A folding machine's clamping beam is a hollow wedge, and this part is its floor, which also has to resist the folding thrust of 90 kN, spread over 1830 mm and directed to the rear. From the middle of the fold line, its upper face starts 172 mm behind and 117 mm above and rises 3 degrees to the rear; a bar lies against its front edge out to 917 mm on each side, a grooved bar hangs below it from 256 to 296 mm behind the fold line, braces stand on it up to 312 mm from its front edge, and 45 mm end plates have their inner faces 1003.5 mm out. Sleeves of 95 mm diameter start at 963 mm, 148 mm behind and 115 mm above the fold line, and we build 150 machines a year.

The thrust acts almost in the plane of this plate, so it works as a beam lying flat. The moment is 45 kN × 0.5685 m = 25.6 kN m. At 388 mm deep and 25 mm thick the section has 627,000 mm³ and sees 41 MPa. The depth also leaves 76 mm of plate behind the braces.

Everything round it is welded on, hence S355 plate. It is plasma cut flat, 2007 mm long, to fit between the end plates. It needs no machining of its own, because the seats that must be accurate are on the bars welded to it.

The sleeves reach back into its front corners. Each corner is therefore cut out, 86.5 mm along and 47 mm deep, which leaves about 24 mm behind the sleeve. The cut starts at 917 mm, where the front bar ends, so that bar is backed over its whole length.

The model, in build123d:

```python
"""Beam floor plate, drawn level. The origin is the middle of its upper front edge, not the fold line; y runs to the rear and z up."""

from build123d import *

SIDE_X = 1026
END_T = 45
BEAM_X = SIDE_X - END_T / 2
LIP_X = 917
FLOOR_W = 388
FLOOR_T = 25
X = Vector(1, 0, 0)
Y = Vector(0, 1, 0)
Z = Vector(0, 0, 1)


def prism(axis, corners, start, end, rounds=(), mode=Mode.ADD):
    """Extrudes an outline of corners (u, v) or (u, v, radius), with circles (u, v, radius) added, along "x", "y" or "z"."""
    plane, along = {"x": (Plane.YZ.offset(start), X), "y": (Plane.XZ.offset(-start), Y), "z": (Plane.XY.offset(start), Z)}[axis]
    points = [c[:2] for c in corners]
    if sum(a[0] * b[1] - a[1] * b[0] for a, b in zip(points, points[1:] + points[:1])) < 0:
        points.reverse()
    with BuildSketch(plane) as outline:
        if points:
            Polygon(*points, align=None)
        for u, v, radius in (c for c in corners if len(c) == 3):
            fillet(outline.vertices().sort_by_distance((u, v, 0))[0], radius)
        for u, v, radius in rounds:
            with Locations((u, v)):
                Circle(radius)
    extrude(outline.sketch, end - start, dir=along, mode=mode)


def mirrored(half):
    """A whole outline from its half at positive u."""
    return half + [(-c[0], *c[1:]) for c in reversed(half)]


with BuildPart() as piece:
    prism("z", mirrored([(LIP_X, 0), (LIP_X, 47), (BEAM_X, 47), (BEAM_X, FLOOR_W)]), -FLOOR_T, 0)

result = piece.part
```
